This plate is one side of a trolley that runs on the lower flange of an I-beam; 200 a year. Datum: midway between its two wheel axles, at their height. The inner face stands 79 mm from the beam's mid-plane.

- Wheel axles: 24.8 mm spigots at 70 mm either side, fixed for good. The wheels are 115 mm across and fill the space from 38 to 77 mm off the mid-plane.
- Load pins: 24.8 mm, at 45 mm either side and 95 mm down. Each clamps the plate between a 35 mm tube and its own 36 mm head.
- Beam: web 8 mm thick; lower flange's top 45 mm below the datum, upper flange 195 mm above it.
- At each end of the beam a plate stands across it, from the web outwards. The trolley must stop there without its wheels touching. To save travel, reach no more than 165 mm from the middle.

At proof load the pins pull down with 12.3 kN in all, while the wheels push up as near as 38 mm to the mid-plane.

The wheels push up nearer the beam than the pins pull down, so the plate bends. At worst the moment is 12,260 N × 45.5 mm = 558 N·m. Just above the pins' heads the plate is 191 mm wide, and at 10 mm thick the stress is about 175 MPa. Mild steel bears that; at 8 mm it would reach 268 MPa and yield.

The outline is laser-cut with all four 25 mm holes, so axles and pins keep their spacing. It narrows towards the pins, and its lower corners are rounded.

The stops are part of the plate: a tab 53 mm high at each end, bent towards the beam at a 12 mm inside radius, more than the thickness. They reach 146 mm from the middle, 18 mm beyond the wheels, and end 23 mm short of the web. The plate is painted once the axles are welded in.

The part in CadQuery (millimetres):

```python
"""Front side plate."""

import math

import cadquery as cq

WHEELBASE = 140
SIDE_T = 10
SIDE_FLAT = 124
SIDE_TOP = 38
BUMPER_H = 53
BUMPER_L = 40
BUMPER_R = 12
LOAD_PIN_X, LOAD_PIN_Y, LOAD_PIN_HOLE = 45, -95, 25

half = [
    (62, -130),
    (116, -45),
    (116, SIDE_TOP - BUMPER_H),
    (SIDE_FLAT, SIDE_TOP - BUMPER_H),
    (SIDE_FLAT, SIDE_TOP),
]
side = (
    cq.Workplane("XY")
    .polyline(half + [(-x, y) for x, y in half[::-1]])
    .close()
    .extrude(SIDE_T)
    .edges("|Z")
    .filter(lambda e: e.Center().y < -40)
    .fillet(20)
    .faces(">Z")
    .workplane(origin=(0, 0, 0))
    .pushPoints([(-WHEELBASE / 2, 0), (WHEELBASE / 2, 0)])
    .hole(25)
    .faces(">Z")
    .workplane(origin=(0, 0, 0))
    .pushPoints([(-LOAD_PIN_X, LOAD_PIN_Y), (LOAD_PIN_X, LOAD_PIN_Y)])
    .hole(LOAD_PIN_HOLE)
)

outer_r = BUMPER_R + SIDE_T
c45 = math.sqrt(0.5)
bumpers = (
    cq.Workplane("XZ", origin=(0, SIDE_TOP, 0))
    .moveTo(SIDE_FLAT, 0)
    .threePointArc(
        (SIDE_FLAT + BUMPER_R * c45, -BUMPER_R + BUMPER_R * c45),
        (SIDE_FLAT + BUMPER_R, -BUMPER_R),
    )
    .lineTo(SIDE_FLAT + BUMPER_R, -BUMPER_R - BUMPER_L)
    .lineTo(SIDE_FLAT + outer_r, -BUMPER_R - BUMPER_L)
    .lineTo(SIDE_FLAT + outer_r, -BUMPER_R)
    .threePointArc(
        (SIDE_FLAT + outer_r * c45, -BUMPER_R + outer_r * c45),
        (SIDE_FLAT, SIDE_T),
    )
    .close()
    .extrude(BUMPER_H)
    .mirror("YZ", union=True)
)

result = side.union(bumpers)
```
